A swivelling front wheel hangs between two cheeks, one each side. Design the cheek, 40,000 a year, for a toy car that a child screws together. Datum: the swivel's axis, at the top face of the lower cross plate.

- Cross plates: 2.5 mm thick, 12 mm long from front to rear and centred on the swivel's axis, facing each other 17 mm apart. Each has a slot of 2.7 x 8.2 mm, centred on the swivel's axis as seen from the side. A 2.3 x 7 screw goes through each slot from outside; its head is 4.4 mm across.
- Wheel axle: 2 mm steel, turning freely, 21 mm behind the swivel's axis and 1.5 below the datum.
- Load: the wheel pushes up with 16 N, shared by two cheeks.
- Floor: 14.5 mm below the axle; keep 5 clear.
- Deck: 9 mm above the upper cross plate.

Each slot has to take both the cheek's tab and a screw, so the tab is split. An open cut, 1.8 mm wide, runs down its middle and 5 mm into the cheek, and the screw cuts its thread there. The tab is 2.3 mm long in a 2.5 mm plate. That lets the screw's head bear on the plate and pull the joint tight instead of landing on the tab.

Top and bottom are cut the same way, from 2.5 mm basswood plywood on a laser. With no front or back face, one outline serves both sides.

The body is 12.5 mm wide at the plates, which leaves a shoulder beside each 8 mm tab. From there it tapers to a 6 mm radius round the axle. That end stays 8.5 mm off the floor. The lower edge starts to slope down 6.25 mm behind the swivel's axis, while the lower plate reaches 6 mm. That is 0.25 mm behind the plate, more than the 0.1 mm that the tab can shift in its slot. A body 11.5 mm wide would run 0.14 mm into the plate's rear edge, and its shoulder would seat only once the wood there was crushed. The axle turns in a 2.2 mm hole with 4.9 mm of wood round it. At 8 N per cheek the pressure is 8 / (2 × 2.5) = 1.6 MPa, so the wood itself is the bearing.

The part in FreeCAD (millimetres):

```python
"""Fork cheek."""

from math import acos, degrees
import FreeCAD as App
import Part
from FreeCAD import Vector

PLY = 2.5
TAB = 8
SPLIT_TAB_L = 2.3  # short of the plate's face, so that the screw through it bears on the plate
TAB_LEAD = 0.3  # lead-in on the corners of every tab
PILOT = 1.8  # width of the edge slots that a screw cuts its thread in
SCREW_SLOT = 5  # depth of an edge slot below the shoulder
RUNNING_HOLE = 2.2
FORK_H = 17
CHEEK_W = 12.5  # the lower edge slopes down only behind the cross plate, which is 12 long
CHEEK_END_R = 6
TRAIL, AXLE_DROP = 21, 1.5

Z = Vector(0, 0, 1)


def tab(width, length=PLY):
    """A tab that stands on the x axis, with its lead-ins."""
    w = width / 2
    outline = Part.makePolygon([
        Vector(-w, 0, 0),
        Vector(w, 0, 0),
        Vector(w, length - TAB_LEAD, 0),
        Vector(w - TAB_LEAD, length, 0),
        Vector(-w + TAB_LEAD, length, 0),
        Vector(-w, length - TAB_LEAD, 0),
        Vector(-w, 0, 0),
    ])
    return Part.Face(outline).extrude(Vector(0, 0, PLY))


half, axle = CHEEK_W / 2, Vector(TRAIL, -AXLE_DROP, 0)


def tangent_point(corner, turn):
    way = corner - axle
    rotation = App.Rotation(Z, turn * degrees(acos(CHEEK_END_R / way.Length)))
    return axle + rotation.multVec(way * (CHEEK_END_R / way.Length))


upper = tangent_point(Vector(half, FORK_H, 0), -1)
lower = tangent_point(Vector(half, 0, 0), 1)
sides = Part.makePolygon([
    upper,
    Vector(half, FORK_H, 0),
    Vector(-half, FORK_H, 0),
    Vector(-half, 0, 0),
    Vector(half, 0, 0),
    lower,
])
end = Part.Arc(lower, axle + Vector(CHEEK_END_R, 0, 0), upper).toShape()
cheek = Part.Face(Part.Wire(sides.Edges + [end])).extrude(Vector(0, 0, PLY))

upper_tab = tab(TAB, SPLIT_TAB_L).translated(Vector(0, FORK_H, 0))
lower_tab = tab(TAB, SPLIT_TAB_L).rotated(Vector(0, 0, 0), Z, 180)
cheek = cheek.multiFuse([upper_tab, lower_tab]).removeSplitter()

for y in (FORK_H, 0):
    cheek = cheek.cut(Part.makeBox(PILOT, 2 * SCREW_SLOT, PLY, Vector(-PILOT / 2, y - SCREW_SLOT, 0)))
cheek = cheek.cut(Part.makeCylinder(RUNNING_HOLE / 2, PLY, axle))

result = cheek.removeSplitter()
Part.show(result)
```
